A drone's aileron is split in two by a hinge in its middle. This is the inner piece, which the servo drives. Datum: the hinge axis, with z along it from a point 1 mm outboard of the inner end of the wing's cut-out.

- Turns ±20° with a 4 mm hinge rod, which is bonded in it and carries the outer piece too.
- A 2 mm drive horn fills z 0.5 to 2.5 and is bonded to this piece's end over 34 mm behind the axis. Torque: 0.65 N m.
- The middle hinge, 3 thick, is centred at z 306.
- Wing thickness at the axis: 20.6 at the inner end, 19 at the hinge. The trailing edge, 3.2 thick, lies 76 and 65 behind the axis.
- A fixed web stands 11.5 ahead of the axis.
- One design for both wings, 120 a year.
- Light, and no trapped water.

A tapered hollow wedge with a bore through it would need a mould with long cores. Printed from PA12 powder it comes out in one piece, with walls of 0.85 mm.

The section is symmetrical about the hinge plane, so the same part turned over serves the other wing. Its round nose has a radius of about 10 mm at the inner end and 9 at the other. It is centred on the hinge, so the gap to the web stays at about 1.5 mm or more through the whole ±20°.

The piece is 301.8 mm long and leaves 0.2 mm to the middle hinge. Three solid ribs in the nose hold the rod in a 4.2 mm bore, and between them the nose is hollow. At the inner end a 1.6 mm rib reaches 37 mm back and gives the horn its glue face. Behind that rib the end stays open, so loose powder falls out after printing and water drains later.

CAD program (build123d, mm):

```python
"""Inner aileron."""

import math
from build123d import *

UP = (0, 0, 1)
PRINT_WALL, THIN_WALL = 1.6, 0.85
WING_ROWS = [
    (0, 180, -335, 47, 7, 44, 0), (18, 180, -335, 47, 7, 44, 0), (80, 180, -318, 47, 7, 44, 0), (150, 180, -274, 47, 7, 38, 0), (190, 180, -257, 47, 7, 11, 0),
    (230, 180, -252, 47, 7, 0, 0), (430, 180, -252, 47, 7, 0, 0), (600, 177, -244, 46, 7, 0, 0), (870, 162, -218, 43, 7, 0, 0),
    (1135, 129, -186, 39, 7, 0, 0), (1263, 96, -172, 32, 7, 0, 0), (1350, 62, -167, 27, 7, 0, 0), (1403, 28, -172, 21, 5, 0, 3),
    (1437, -20, -178, 15, 3, 0, 8), (1457, -80, -183, 10, 2, 0, 13), (1470, -148, -188, 5, 1, 0, 18), (1475, -178, -190, 3, 0, 0, 20),
]
EDGE = 1.6
FIN_ROWS = [
    (552, -1330, -1646, 43, 0, 0, 0), (585, -1336, -1645, 42, 0, 0, 0), (612, -1354, -1643, 31, 0, 0, 0), (640, -1358, -1641, 30, 0, 0, 0),
    (722, -1363, -1637, 29, 0, 0, 0), (833, -1375, -1631, 27, 0, 0, 0),
    (913, -1399, -1627, 24, 0, 0, 0), (981, -1441, -1623, 18, 0, 0, 0), (1020, -1487, -1621, 11, 0, 0, 0), (1035, -1535, -1620, 4, 0, 0, 0),
]
AILERON_ENDS = ((-161, 690), (-116, 1300))
AILERON_LIFT = 4
AILERON_L = round(math.dist(*AILERON_ENDS))
ROD_D = 4
HINGE_T = 3
HORN_T = 2
END_PLAY = 0.2
HORN_TAIL = 34  # bonded to the rib in the root of its surface
SURFACE_RIB = 10


def row_at(rows, s):
    """The row at station s, on smooth curves that pass through the given rows and never overshoot them."""
    k = max(0, min(len(rows) - 2, sum(r[0] <= s for r in rows) - 1))
    step = rows[k + 1][0] - rows[k][0]
    t, out = (s - rows[k][0]) / step, []
    for i in range(1, len(rows[0])):
        rates = [(rows[j + 1][i] - rows[j][i]) / (rows[j + 1][0] - rows[j][0]) for j in (max(k - 1, 0), k, min(k + 1, len(rows) - 2))]
        p, q = (2 * a * b / (a + b) if a * b > 0 else 0 for a, b in zip(rates, rates[1:]))
        out.append((1 + 2 * t) * (1 - t) ** 2 * rows[k][i] + t * (1 - t) ** 2 * step * p + t * t * (3 - 2 * t) * rows[k + 1][i] + t * t * (t - 1) * step * q)
    return out


def foil_height(row, f, side):
    """Height of a NACA four-digit section over its chord plane (side 1) or under it (-1), at the share f of the chord."""
    thick, camber, fillet_depth = row[2:5]
    half = 5 * thick * (0.2969 * math.sqrt(f) - 0.126 * f - 0.3516 * f ** 2 + 0.2843 * f ** 3 - 0.1036 * f ** 4) + EDGE * f
    return half + side * camber * (1 - ((f - 0.4) / (0.4 if f < 0.4 else 0.6)) ** 2) + (side < 0) * fillet_depth * (1 - (2 * f - 1) ** 4)


def at(point, z_dir, x_dir=None):
    return Plane(point, x_dir=x_dir, z_dir=z_dir).location


def rod(start, way, d, length, mode=Mode.ADD):
    add(Solid.make_cylinder(d / 2, length, Plane(start, z_dir=way)), mode=mode)


def bore(start, way, d, length):
    rod(start, way, d, length, Mode.SUBTRACT)


def aileron_line(side):
    (x0, y0), (x1, y1) = AILERON_ENDS
    return at((x0, side * y0, AILERON_LIFT), (-side * (x1 - x0), y0 - y1, 0), (y1 - y0, -side * (x1 - x0), 0))


SURFACE_START = 0.5 + HORN_T
MID_HINGE = HINGE_T / 2 + END_PLAY
rows = WING_ROWS
line = aileron_line(-1)
out = 1
first = SURFACE_START
last = AILERON_L / 2 - MID_HINGE

ends = []
for z in (first, last):
    hinge = (line * Pos(0, 0, out * z)).position
    row = row_at(rows, hinge.Z if rows is FIN_ROWS else abs(hinge.Y))
    f = (row[0] - hinge.X) / (row[0] - row[1])
    ends.append((z, (foil_height(row, f, 1) + foil_height(row, f, -1)) / 2 - 0.3, hinge.X - row[1]))
with BuildPart() as part:
    for z, r, chord in ends:
        with BuildSketch(Plane.XY.offset(z)):
            with BuildLine():
                ThreePointArc((0, -r), (r, 0), (0, r))
                Polyline((0, r), (-chord, EDGE), (-chord, -EDGE), (0, -r))
            make_face()
    loft(ruled=True)
    for z, r, chord in ends:
        front, back = (r - (r - EDGE) * x / chord - THIN_WALL for x in (ROD_D, chord - 10))
        with BuildSketch(Plane.XY.offset(z)):
            Polygon((-ROD_D, front), (10 - chord, back), (10 - chord, -back), (-ROD_D, -front), align=None)
    loft(ruled=True, mode=Mode.SUBTRACT)
    middle = (first + last) / 2
    for bay in ((first + SURFACE_RIB, middle - SURFACE_RIB / 2), (middle + SURFACE_RIB / 2, last - SURFACE_RIB)):  # the nose is hollow between three ribs
        for z in bay:
            r, chord = row_at(ends, z)
            nose, back = r - THIN_WALL, r - (r - EDGE) * (ROD_D + 1) / chord - THIN_WALL - 0.2
            with BuildSketch(Plane.XY.offset(z)):
                with BuildLine():
                    ThreePointArc((0, -nose), (nose, 0), (0, nose))
                    Polyline((0, nose), (-ROD_D - 1, back), (-ROD_D - 1, -back), (0, -nose))
                make_face()
        loft(ruled=True, mode=Mode.SUBTRACT)
    if first == SURFACE_START:  # the horn's rib; behind it the end stays open for powder and water
        _, r, chord = ends[0]
        half = [(-x, r - (r - EDGE) * x / chord - THIN_WALL / 2) for x in (0, HORN_TAIL + 3)]
        with BuildSketch(Plane.XY.offset(first)):
            Polygon(*half, *((x, -y) for x, y in half[::-1]), align=None)
        extrude(amount=PRINT_WALL)
    bore((0, 0, first), UP, ROD_D + 0.2, last - first)

result = part.part
```
